An air conditioner 1,080 mm high is bolted to a cabinet wall of 1.5 mm sheet, and along each side a seal must keep dust and splashing water out to IP54. It lies on a row of six M8 bolts at 200 mm pitch, the lowest 56 mm above the unit's lower edge; round each bolt a steel spacer of 20 mm diameter holds wall and unit 6.5 mm apart, and must stay in place before the unit is hung. The unit's outer side is 21 mm from the bolt line and a removable plate lies 24 mm inward of it; the wall bows if the seal pushes back with more than about 35 kPa, and 4,000 seals are needed a year.

The thin wall sets the choice: a firm rubber would bow it between bolts and leak there. Soft closed-cell EPDM foam, 10 mm thick, is squeezed by 35% when the spacers meet the wall, and at that squeeze it pushes back with 35 kPa at most. Closed cells keep water from soaking through.

The strip is 38 mm wide and centred on the bolts, so foam seals on both sides of every hole. It is 1,075 mm long. The six holes are 18 mm, so they grip the 20 mm spacers until the unit is hung.

A steel-rule die cuts outline and holes in one stroke from self-adhesive sheet. The holes begin 56 mm from one end and 19 mm from the other.

CAD program (build123d, mm):

```python
"""Gasket side. It lies centred on a row of bolts; y = 0 at the middle of its length, and y points down the unit."""

from build123d import *

MOUNT_Z = 56
MOUNT_PITCH = 200
MOUNT_ROWS = 6
MOUNT_ZS = [MOUNT_Z + k * MOUNT_PITCH for k in range(MOUNT_ROWS)]
GASKET_T, GASKET_L = 10, 1075  # soft closed-cell EPDM, 35 kPa at most at 35% of squeeze
GASKET_W = 38
GASKET_HOLE = 18
CUT = Mode.SUBTRACT


def circles(plane, points, d):
    with BuildSketch(plane) as sketch:
        with Locations(*points):
            Circle(d / 2)
    return sketch.sketch


def oblongs(plane, points, w, h, r=0):
    with BuildSketch(plane) as sketch:
        with Locations(*points):
            RectangleRounded(w, h, r) if r else Rectangle(w, h)
    return sketch.sketch


def make_pad(w, h, t, r=0):
    """A plain piece cut from film, mesh or foam."""
    with BuildPart() as pad:
        extrude(oblongs(Plane.XY, [(0, 0)], w, h, r), t)
    return pad.part


with BuildPart() as strip:
    add(make_pad(GASKET_W, GASKET_L, GASKET_T))
    extrude(circles(Plane.XY, [(0, GASKET_L / 2 - z) for z in MOUNT_ZS], GASKET_HOLE), GASKET_T, mode=CUT)

result = strip.part
```
